Please design the upper seat for a wheel suspension spring. Heights are from the top of the robot's floor plate.

A fixed steel rod, 10 mm in diameter, stands up through the spring to 70 mm and has an M5 thread in its top end. The coil spring is 25 mm outside and 20.6 mm inside, 102 mm long when free and 66 mm as fitted. Its top must be held at 105 mm, where it pushes up with 72 N, rising to 100 N.

A rubber ring, 18.5 mm across and 10 mm thick, surrounds the rod inside the spring and limits the wheel's upward travel. Its upper face must be backed at 64 mm, against up to 270 N. The ring will be bonded on.

The space is damp at times. The seat has to come off from above to change the spring. 600 a year.

One turned piece does both jobs: a flange holds the spring and a spigot inside it backs the rubber ring.

The spigot runs from 105 down to 64 mm, so it is 41 mm long. At 18.5 mm across it matches the ring and leaves about 1 mm a side inside the spring, which it also guides. The flange is 28 mm across, enough for the 25 mm spring, and 5 mm thick.

The rod ends at 70 mm, 6 mm above the spigot's end. A 10.2 mm counterbore 6 mm deep therefore sits over the rod and centres the cap, while its bottom rests on the rod's end. A 5.5 mm hole above it passes one long M5 screw from the top, and removing that frees the spring. An M5 x 50 has 10 mm of thread in the rod, but the spring has 36 mm to expand. At 2 N/mm it still pushes with 52 N when the thread lets go, and would throw the cap. Press the cap down by hand while the last threads come out, then let it rise slowly; press it down in the same way to start the screw. A 0.8 mm chamfer leads the spigot into the coils.

The loads are small, so 6061 bar serves. All cuts are made in one set-up, and anodising protects against damp.

The part in FreeCAD (millimetres):

```python
"""Spring cap. Its flange takes the spring's top; its spigot guides the spring and backs the upper bump stop.

The part's z = 0 is the flange's underside, 105 mm above the top of the floor plate. FLOOR_Z, AXLE_Z, SPRING_Z and SPRING_TOP are heights from the ground.
"""

import FreeCAD as App
import Part
from FreeCAD import Vector

CLEAR = {3: 3.4, 4: 4.5, 5: 5.5, 6: 6.6, 8: 9}  # clearance holes by thread
SKIRT_Z = 27
SKIRT_WALL = 3
FLOOR_T = 5
FLOOR_UNDER = SKIRT_Z + SKIRT_WALL
FLOOR_Z = FLOOR_UNDER + FLOOR_T
WHEEL_D = 140
AXLE_Z = WHEEL_D / 2
ARM_TOP = 6
SPRING_FITTED = 66
SEAT_DEPTH = 2
ROD_D = 10
ROD_L = 70
SPRING_Z = AXLE_Z + ARM_TOP - SEAT_DEPTH
SPRING_TOP = SPRING_Z + SPRING_FITTED
BUMP_D = 18.5
SPIGOT_L, SPRING_CAP, LEAD_IN = 41, (28, 5), 0.8
ROD_SEAT = (ROD_D + 0.2, FLOOR_Z + ROD_L + SPIGOT_L - SPRING_TOP)

bottom = Vector(0, 0, -SPIGOT_L)

cap = Part.makeCylinder(SPRING_CAP[0] / 2, SPRING_CAP[1])
cap = cap.fuse(Part.makeCylinder(BUMP_D / 2, SPIGOT_L, bottom)).removeSplitter()
cap = cap.makeChamfer(LEAD_IN, [e for e in cap.Edges if e.BoundBox.ZMax < -SPIGOT_L + 0.01])
cap = cap.cut(Part.makeCylinder(ROD_SEAT[0] / 2, ROD_SEAT[1], bottom))
cap = cap.cut(Part.makeCylinder(CLEAR[5] / 2, SPIGOT_L + SPRING_CAP[1] + 2, bottom - Vector(0, 0, 1)))

result = cap
Part.show(result)
```
